The hood is the rear outer shell of a pool robot. It swings up so that the user can lift out the filter, and it carries the top panel, latch, outlet grille and water duct.

Datum: x from the centre plane, y rearward, z up from the ground; mm.

- Hinge axis at y 206, z 197, on two 4 mm pins. The fixed brackets fill x ±58 to ±70.
- Opens 100°, then rests on two fixed ribs at x ±46 to ±50, y 202, z 180 to 187.
- Fixed front shell ends at a seam through y −64, z 190, leaning 27° forward as it rises. Its shelf, top at z 239, is cut away for the hood between x ±77 behind y −102, and at x ±65 to ±73 behind y −117.7.
- Fixed lower ledge: half width 173.5 at y 10, z 190; tail at y 195.5, z 193.
- Latch pivots, 5.65 across, at y −108, z 245.5, x ±64 to ±72; each presses down with 25 N. The latch's coil spring, 5.8 inside, stands at x 0, y −93.
- Top panel screws from below at (±66, −40), (±66, 62), (±61, −80), on a face at z 236.
- Grille: 54 wide at y 54, 98 wide at y 151; 2.9 mm screws from below at (±45, 85) hold it by ears whose top is at z 246.5. The duct that feeds it is open at the top, 108 wide, with its rim at z 233.5 and its rear end at y 160.
- Pool water, full sun; trapped air must escape. 30,000 a year.

Sun and chlorine point to ASA, and a double-curved shell with its fittings in one piece points to injection moulding. The wall is 2.5 mm, and 0.7 mm is left at the seam and 0.8 mm over the ledge.

The hinge pins grip in 3.92 mm bores and turn in the brackets. Arms 4.4 mm thick carry them, backed by gussets that run into the walls of the outlet chamber. The arms' tails land on the fixed ribs at 100°, so the stop needs no extra piece. Two side slides form knuckles and tails.

The latch pivots lie in cradles 3.6 mm thick, open at the top, so the latch drops in before the top panel closes over it. The cradles' webs run back to y −47 and spread the 25 N into the deck. A peg on the deck locates the latch's spring. Slots 3 mm wide in the chamber's side walls let trapped air out as the robot sinks. Alone they would miss one pocket: behind the chamber's rear wall, the two hinge gussets would shut in about 15 cm³ of air. A third slot, 3 mm wide and as high as the wall, lets it into the chamber at x 0, midway between the gussets.

CAD program (CadQuery, mm):

```python
"""Hood. The rear shell. It swings up with the top panel, the latch, the grille and the duct."""

import math
import cadquery as cq

WALL = 2.5
DRAFT = 1
FINE = 0.6  # draft of ribs, bores and long walls
BIG, MID, SMALL = 4.2, 3.5, 2.9  # A4 screws for plastics
PILOT = {BIG: 3.3, MID: 2.8, SMALL: 2.3}
CLEAR = {BIG: 4.6, MID: 3.9, SMALL: 3.3}
BOSS = {BIG: 9, MID: 7.6, SMALL: 6.6}
SIDES = (1, -1)
PLAN = [(0, -224), (58, -223), (108, -219), (147, -207), (170, -179), (177, -130), (179, -62), (179, 10), (179, 78), (175, 140), (158, 184), (113, 200), (56, 203), (0, 204)]
WAIST_IN = [8, 8, 7, 7.5, 7.5, 5.5, 5, 5.5, 6, 8.5, 12, 9, 8.5, 8.5]
WAIST_Z = [179, 179, 179, 179, 179, 180, 186, 190, 193, 194, 194, 193, 193, 193]
CREASE_OUT = 2.2
CREASE_Z = [187, 187, 187, 188, 188, 190, 197, 201, 205, 206, 206, 206, 206, 206]
SHOULDER = [(0, -180, 214), (52, -179, 214), (95, -175, 215), (123, -165, 218), (139, -146, 221), (146, -112, 226), (147, -60, 234), (145, 5, 243), (140, 61, 250), (133, 110, 255), (117, 145, 261), (83, 154, 267), (42, 155, 268), (0, 155, 268)]
RIM = [(0, -146, 240), (40, -145, 240), (75, -143, 240), (98, -137, 241), (113, -124, 243), (119, -100, 247), (120, -60, 253), (116, 1, 259), (110, 52, 265), (102, 90, 270), (88, 112, 273), (63, 119, 276), (32, 121, 278), (0, 122, 279)]
GUTTER = [(0, -139, 237), (39, -138, 237), (73, -136, 237), (95, -131, 237), (108, -120, 237), (114, -99, 238), (115, -60, 243), (112, -1, 250), (106, 47, 256), (96, 80, 261), (80, 97, 263), (58, 103, 265), (30, 103, 272), (0, 103, 273)]
DECK = [(0, -126), (36, -126), (68, -124), (88, -119), (100, -110), (105, -94), (106, -70), (103, -46), (94, -27), (79, -17), (61, -12), (42, -10), (21, -9), (0, -9)]
DECK_Z = 236
SEAM, SEAM_LEAN, SEAM_GAP = (-64, 190), 27, 0.8
LAND_X = 175.6
STRIPE_PITCH, STRIPE_WIDTH, STRIPE_DEPTH, STRIPE_FADE = 8, 3, 0.6, 0.25  # flutes in the lip, and a fade toward the robot's nose that doesn't reach the hood; the hairline grain above them is left to the mould's texture
LID_SCREWS = [(66, -40), (66, 62)]
CRADLE_SCREW, CRADLE_END_Y = (61, -80), -47  # ties top panel and hood together behind each pivot of the latch; where the webs of the cradles run out
LATCH_AT = (-108, 245.5)
LATCH_PIN = 5.5
CRADLE_X = (67, 72)
TONGUE_Y = -99
SPRING_Y = -93
SPRING_D = 7
SPRING_WIRE = 0.6
GRILLE = [(-27, 54, 3), (27, 54, 3), (49, 151, 3), (-49, 151, 3)]
GRILLE_Z = 244
GRILLE_SCREW = (45, 85)
DUCT_WIDTH = 108
DUCT_Y = (-56.5, 160)
HINGE, HINGE_X, HINGE_PIN, KNUCKLE, LID_SWING = (206, 197), (46, 58, 70), 4, 10, 100
STOP_Y = 202.2
STOP_Z = (180.5, 187)
AIR_SLOT_Y = 120


def lean(height, draft=DRAFT):
    return abs(height) * math.tan(math.radians(draft))


def polar(r, angle, at=(0, 0)):
    return at[0] + r * math.cos(math.radians(angle)), at[1] + r * math.sin(math.radians(angle))


def bearing(a, b):
    """Direction from a to b, in degrees."""
    return math.degrees(math.atan2(b[1] - a[1], b[0] - a[0]))


def both(*shapes):
    return cq.Workplane("XY").newObject([*shapes, *(s.mirror("YZ") for s in shapes)])


def oblong(width, length, r=0, at=(0, 0)):
    return [(at[0] + i * width / 2, at[1] + j * length / 2, r) for i, j in ((-1, -1), (1, -1), (1, 1), (-1, 1))]


def span(x0, x1, y0, y1, r=0):
    return oblong(abs(x1 - x0), abs(y1 - y0), r, ((x0 + x1) / 2, (y0 + y1) / 2))


def outline(corners, z=0, inset=0):
    """A closed outline through corners (x, y, radius), listed anticlockwise, moved inward by inset."""
    points, turns = [cq.Vector(c[0], c[1], z) for c in corners], []
    for k, corner in enumerate(corners):
        a, b = (points[k] - points[k - 1]).normalized(), (points[(k + 1) % len(points)] - points[k]).normalized()
        way, inward = math.copysign(1, a.cross(b).z), cq.Vector(0, 0, 1).cross(a + b) / (1 + a.dot(b))
        tip = points[k] + inward * inset
        if len(corner) > 2 and corner[2]:
            r = max(corner[2] - way * inset, 0.2)
            reach, centre = r * abs(a.cross(b).z) / (1 + a.dot(b)), tip + inward * (way * r)
            turns.append((tip - a * reach, centre + (tip - centre).normalized() * r, tip + b * reach))
        else:
            turns.append((tip,))
    edges = []
    for before, turn in zip(turns[-1:] + turns, turns):
        edges.append(cq.Edge.makeLine(before[-1], turn[0]))
        if len(turn) > 1:
            edges.append(cq.Edge.makeThreePointArc(*turn))
    return cq.Wire.assembleEdges(edges)


def prism(corners, z0, z1, draft=DRAFT, inset=0):
    """An outline at z0, drawn to z1, narrowing by its draft."""
    if not draft:
        return cq.Solid.extrudeLinear(outline(corners, z0, inset), [], cq.Vector(0, 0, z1 - z0))
    return cq.Solid.makeLoft([outline(corners, z0, inset), outline(corners, z1, inset + lean(z1 - z0, draft))], True)


def sideways(shape):
    """A shape drawn in x, y and z, laid along y, z and x."""
    return shape.moved(cq.Location(cq.Plane.named("YZ")))


def across(corners, x0, x1, draft=0, inset=0):
    """A side outline (y, z), drawn along x."""
    return sideways(prism(corners, x0, x1, draft, inset))


def web(corners, x0, x1, root, tip):
    """A rib with a side outline (y, z), between x0 and x1 at its root and thinning toward its tip."""
    return across(corners, x0 - 1, x1 + 1).intersect(prism(span(x0, x1, -300, 300), root, tip, 0.55))


def block(x0, x1, y0, y1, z0, z1):
    return cq.Solid.makeBox(x1 - x0, y1 - y0, z1 - z0, cq.Vector(x0, y0, z0))


def turned(at, *profile):
    """A profile (diameter, z), revolved about a vertical axis."""
    return cq.Workplane("XZ", origin=(at[0], at[1], 0)).polyline([(d / 2, z) for d, z in profile]).close().revolve(360, (0, 0), (0, 1)).val()


def peg(d, z0, z1, at=(0, 0), draft=FINE):
    """A round boss or core pin, d across at z0, narrowing toward z1."""
    return turned(at, (0, z0), (d, z0), (d - 2 * lean(z1 - z0, draft), z1), (0, z1))


def bore(d, z0, z1, at=(0, 0)):
    return peg(d, z0, z1, at, 0)


def boss(screw, root, tip, at):
    return peg(BOSS[screw] + lean(tip - root, FINE), root, tip, at)


def pilot(screw, mouth, floor, at=(0, 0)):
    """The hole that a screw forms its thread in, with a lead-in."""
    d, way = PILOT[screw] + 0.1, math.copysign(1, floor - mouth)
    return turned(at, (0, mouth - way * 0.1), (d + 1.1, mouth - way * 0.1), (d, mouth + way * 0.6), (d - 2 * lean(floor - mouth, 0.52), floor), (0, floor))


STATIONS = [sum(math.dist(a, b) for a, b in zip(PLAN[:k], PLAN[1:])) for k in range(len(PLAN))]


def each(value):
    return value if isinstance(value, list) else [value] * len(PLAN)


def plus(values, more):
    return [a + b for a, b in zip(each(values), each(more))]


def rail(points):
    """The left half of a ring."""
    points = [cq.Vector(p) for p in points]
    speed = lambda a, b: abs(points[a].x - points[b].x) / abs(STATIONS[a] - STATIONS[b])
    return cq.Edge.makeSpline(points, tangents=[cq.Vector(speed(0, 1), 0, 0), cq.Vector(-speed(-1, -2), 0, 0)], parameters=STATIONS, scale=False)


def ring(inset, z, plan=PLAN):
    """The stations of a plan, moved inward and lifted."""
    plan = [cq.Vector(p) for p in plan]
    flat = rail([(p.x, p.y) for p in plan])
    ways = [flat.tangentAt(s, "parameter") for s in STATIONS]
    return [cq.Vector(p.x - w.y * d, p.y + w.x * d, h) for p, w, d, h in zip(plan, ways, each(inset), each(z))]


def hull(*rings):
    """The solid ruled through rings; the first and the last are flat."""
    halves = [rail(points) for points in rings]
    return cq.Solid.makeLoft([cq.Wire.assembleEdges([half, half.mirror("YZ")]) for half in halves], True)


def facing(rails, s):
    """Points of the rails at s along them, the way along each, and the way out of the skin for one millimetre of wall."""
    points, ways = [r.positionAt(s, "parameter") for r in rails], [r.tangentAt(s, "parameter") for r in rails]
    out = []
    for k, way in enumerate(ways):
        normals = [way.cross(points[j + 1] - points[j]).normalized() for j in (k - 1, k) if 0 <= j < len(points) - 1]
        out.append((normals[0] + normals[-1]) / (1 + normals[0].dot(normals[-1])))
    return points, ways, out


def lined(rings, wall):
    """The rings of the inner face of a skin."""
    rails = [rail(r) for r in rings]
    columns = [[p - n * wall for p, _, n in zip(*facing(rails, s))] for s in STATIONS]
    return [list(row) for row in zip(*columns)]


def gate_lands(x):
    return both(block(x, 190, -150, 150, 100, 220))


def crease():
    return ring(plus(WAIST_IN, -CREASE_OUT), CREASE_Z)


def hood_rings():
    return [crease(), SHOULDER, RIM, GUTTER, ring(0, DECK_Z, DECK)]


def lip():
    return ring(WAIST_IN, plus(WAIST_Z, SEAM_GAP))


def shell(rings):
    return hull(ring(plus(WAIST_IN, 4), 150), ring(plus(WAIST_IN, 4), plus(WAIST_Z, SEAM_GAP)), lip(), *rings)


def shell_room(rings, wall):
    """The room in the hood: the flank's inner face runs on until it meets that of the lip."""
    inner, lip_in = lined(rings, wall), plus(WAIST_IN, 4.1 * wall / WALL - CREASE_OUT)
    foot = [p + cq.Vector(0, 0, (a - b).dot(b - p) / (a - b).z) for p, a, b in zip(ring(lip_in, 0), rings[0], inner[0])]
    return hull(ring(plus(lip_in, -1), 140), foot, *inner[1:-1], ring(0, rings[-1][0].z - wall, inner[-1]))


def seam_y(z):
    return SEAM[0] - lean(1, SEAM_LEAN) * (z - SEAM[1])


def ahead_of_seam(gap):
    return across([(-300, 120), (seam_y(120) + gap, 120), (seam_y(300) + gap, 300), (-300, 300)], -250, 250)


def stripes(start, end):
    """The shallow flutes in the lip. They stop under the crease, and are equally deep all along the hood."""
    rails, flutes = [rail(lip()), rail(crease())], []
    count = round((end - start) / STRIPE_PITCH)
    for s in (start + (end - start) * k / count for k in range(count + 1)):
        (low, high), ways, out = facing(rails, s)
        depth = STRIPE_DEPTH * min(max((s - STATIONS[4]) / (STATIONS[5] - STATIONS[4]), STRIPE_FADE), 1)
        ends = zip((low + (high - low) * t for t in (-0.05, 0.9)), ways, out, (1, 0.7))
        sections = [cq.Wire.makePolygon([p - n * depth * f, *(p + (n * depth + t * (side * STRIPE_WIDTH)) * f for side in SIDES)], close=True) for p, t, n, f in ends]
        flutes.append(cq.Solid.makeLoft(sections, True))
    return both(*flutes)


def duct_plan(inset=0):
    half = DUCT_WIDTH / 2 - inset
    return [(-half, DUCT_Y[0] - 40), (half, DUCT_Y[0] - 40), (half, DUCT_Y[1] - inset, 10 - inset), (-half, DUCT_Y[1] - inset, 10 - inset)]


rings, under = hood_rings(), DECK_Z - WALL
inner, middle, _ = HINGE_X
hood = (
    cq.Workplane(obj=shell(rings))
    .cut(ahead_of_seam(SEAM_GAP / 2).cut(block(-75, 75, TONGUE_Y, 0, under - 1, DECK_Z + 1)))
    .cut(shell_room(rings, WALL))
    .cut(gate_lands(LAND_X))
)

# Walls of the outlet chamber with their air slots, wells for the top panel's rear bosses, bosses of the grille
within = shell_room(rings, WALL / 2)
chamber = prism(duct_plan(0.3), under, 285, -FINE).cut(prism(duct_plan(1.9), under, 285, FINE)).intersect(block(-60, 60, 2, 170, under, 285))
chamber = chamber.cut(prism(oblong(140, 3, 0, (0, AIR_SLOT_Y)), under, 285, FINE), prism(span(-1.5, 1.5, AIR_SLOT_Y, DUCT_Y[1] + 5), under, 285, FINE))  # one slot in each side wall, and one in the rear wall for the pocket between the hinge gussets
hood = (
    hood.union(chamber.intersect(within))
    .union(both(peg(16, 275, under, LID_SCREWS[1]).intersect(within), boss(SMALL, 275, GRILLE_Z + WALL, GRILLE_SCREW).intersect(within)))
    .cut(both(peg(11.4, 275, DECK_Z, LID_SCREWS[1]), *(bore(CLEAR[BIG], 230, 240, at) for at in [*LID_SCREWS, CRADLE_SCREW])))
    .cut(prism(GRILLE, 240, 290, 0, -0.3))
    .cut(both(pilot(SMALL, GRILLE_Z + WALL, GRILLE_Z + 14, GRILLE_SCREW)))
)

# Cradles of the latch, and the seat of its spring
(y, z), r = LATCH_AT, LATCH_PIN / 2 + 0.15
cradle = web([(y - r - 3.6, under), (CRADLE_END_Y, under), (CRADLE_END_Y - 0.1, DECK_Z + 1), (y + r + 3, z + 1.5), (y + r + 0.1, z + 1.5), (y + r, z - r, r - 0.1), (y - r, z - r, r - 0.1), (y - r - 0.1, z + 1.5), (y - r - 3.3, z + 1.5)], CRADLE_X[0], CRADLE_X[0] + 3.6, under, z + 2)
hood = hood.union(both(cradle)).union(peg(SPRING_D - 2 * SPRING_WIRE - 1.6, DECK_Z, DECK_Z + 4, (0, SPRING_Y)))

# Hinge knuckles, with the tails that stop the open lid and the gussets that carry their load into the chamber
root, tip = (polar(math.dist(HINGE, p), bearing(HINGE, p) + LID_SWING, HINGE) for p in ((STOP_Y + lean(STOP_Z[1] - z, 0.55), z) for z in (STOP_Z[1] + 5, STOP_Z[0])))
gusset = web([(DUCT_Y[1] - 1.6, under + 0.5), (DUCT_Y[1] + 2, under + 0.5), (174, 211), (194.5, HINGE[1]), (194.5, 262), (DUCT_Y[1] - 1.6, 262)], inner - 0.6, inner + 2, 262, HINGE[1] - 1)
arm = across([(193.8, 195), (HINGE[0] - 3, HINGE[1] - 3), root, tip, (tip[0], tip[1] + 4, 2.5), (184.6, 221.6), (193.8, 208.5)], inner, inner + 4.4, FINE)
hood = (
    hood.union(both(gusset.intersect(within)))
    .union(both(arm, sideways(peg(KNUCKLE, inner, middle, HINGE))))
    .cut(both(sideways(bore(HINGE_PIN - 0.08, inner - 1, middle + 1, HINGE))))
    .cut(stripes(STATIONS[6] + 6, STATIONS[11] + 12))
)

result = hood
```
